A camera head turns endlessly about this fixed upright part on top of a robot's mast. Heights are from the floor of the base it is screwed to, which is 14 mm thick, has a 25 mm hole and offers four M4 threads on a 46 mm circle. The same hole goes on into the mast's top plate below, and the two must be centred on each other. Above sit two 6804 bearings (20 x 32 x 7), at 21 and 49 mm, with a spacer between; then a sensor vane from 56 and a worm wheel from 71 to 94 mm, both with 20 mm bores and set screws, and a KM4 lock nut. A slip ring, 12.5 mm across and 26 long, must be held inside with its upper end at 108 mm. Its leads go down to an M16 x 1.5 panel plug that enters from below. The worst loads are 80 N sideways at 182 mm and 6 N m of twist. 50 a year.

Everything sits on one axis, so I turn it as one piece from C45, drilled through at 12.6 mm for the slip ring and its leads.

A 58 mm flange, 6 mm thick, takes the four screws. Below it a 24.96 mm pilot reaches down 20 mm, through the base's 14 and 6 mm into the top plate, and so centres both. The pilot is also thick enough to take the plug's M16 thread, with 4.5 mm of wall left.

Above the flange a 23.5 mm shoulder carries the lower bearing's inner ring without touching the outer one. From there the shaft is 20 mm, ground at the bearings, and ends in an M20 x 1 thread, whose nut clamps rings, vane and wheel in one stack. A flat 0.5 mm deep takes the set screws, so that their burrs don't jam the bores.

80 N at 182 mm gives 12.6 N m at the lower bearing. The hollow section there has 662 mm³, so the stress is 19 MPa. A radial M3 screw in the neck holds the slip ring.

The part in CadQuery (millimetres):

```python
"""Pan spindle. Fixed and hollow. Its pilot centres the base on the top plate and takes the head's plug (M16 x 1.5); its neck holds the slip ring. z = 0 lies 48 above the top of the base's floor."""

import cadquery as cq

BRIDGE_Z = 148
STAGE = 350
TOP_L = 529
FOOT_T = 20
NUT_PLATE_T = 6
TOP_PLATE_T = 10
FOOT_Z = BRIDGE_Z + FOOT_T
MIDDLE_Z = FOOT_Z + 7 + STAGE  # underside of the middle stage, raised
TOP_Z = MIDDLE_Z + 46 + STAGE  # underside of the top stage, raised
BASE_Z = TOP_Z + NUT_PLATE_T + TOP_L + TOP_PLATE_T
BASE_H = 60
BASE_FLOOR = 14
SEAT_HOLE = 25
HEAD_Z = BASE_Z + BASE_H + 2
SHAFT_D = 20
SHAFT_FLAT = 9.5
SPINDLE_SCREWS_D = 46
CUP_SPACER_L = 21
SLIP_RING_D = 12.5
WHEEL_L = 23
VANE_L = 15
CLEAR = {3: 3.4, 4: 4.5, 5: 5.5, 6: 6.6, 8: 9}

SPINDLE_Z, CUP_BEARING_Z = BASE_Z + BASE_FLOOR - HEAD_Z, (1 - CUP_SPACER_L - 7, 1)  # two 6804, 20 x 32 x 7
VANE_Z, SPINDLE_TIP = CUP_BEARING_Z[1] + 7, SPINDLE_Z - BASE_FLOOR - 6
LOCKNUT_Z = VANE_Z + VANE_L + WHEEL_L
SPINDLE_THREAD_END, SPINDLE_END, SLIP_RING_SCREW_Z, SPINDLE_BORE = LOCKNUT_Z + 7, LOCKNUT_Z + 14, LOCKNUT_Z + 10.5, SLIP_RING_D + 0.1
PAN_FLAT = (VANE_Z + 3, LOCKNUT_Z - 4)

d, neck, z, tip, end = SHAFT_D, SHAFT_D - 1.6, SPINDLE_Z, SPINDLE_TIP, SPINDLE_THREAD_END
plug_seat = [(SPINDLE_BORE, tip + 14.5), (14.5, tip + 14.5), (14.5, tip + 10), (16, tip + 10), (16, tip)]

# profile of (diameter, z)
profile = [
    *plug_seat,
    (SEAT_HOLE - 1, tip), (SEAT_HOLE - 0.04, tip + 0.5), (SEAT_HOLE - 0.04, z),
    (58, z), (58, z + 6), (23.5, z + 6),
    (23.5, CUP_BEARING_Z[0]), (d, CUP_BEARING_Z[0]),
    (d, LOCKNUT_Z - 2), (neck, LOCKNUT_Z - 2), (neck, LOCKNUT_Z), (d, LOCKNUT_Z),
    (d, end - 0.8), (neck, end), (neck, SPINDLE_END), (SPINDLE_BORE, SPINDLE_END),
]
spindle = (
    cq.Workplane("XZ")
    .polyline([(diameter / 2, height) for diameter, height in profile])
    .close()
    .revolve(360, (0, 0, 0), (0, 1, 0))
)

flat = (
    cq.Workplane("XY", origin=(0, 0, PAN_FLAT[0]))
    .moveTo(-d, -d)
    .lineTo(d, -d)
    .lineTo(d, -SHAFT_FLAT)
    .lineTo(-d, -SHAFT_FLAT)
    .close()
    .extrude(PAN_FLAT[1] - PAN_FLAT[0])
)
base_screws = (
    cq.Workplane("XY", origin=(0, 0, z))
    .polarArray(SPINDLE_SCREWS_D / 2, 0, 360, 4)
    .circle(CLEAR[4] / 2)
    .extrude(6)
)
slip_ring_screw = cq.Workplane("XZ", origin=(0, 0, SLIP_RING_SCREW_Z)).circle(3 / 2).extrude(d / 2)

result = spindle.cut(flat).cut(base_screws).cut(slip_ring_screw)
```
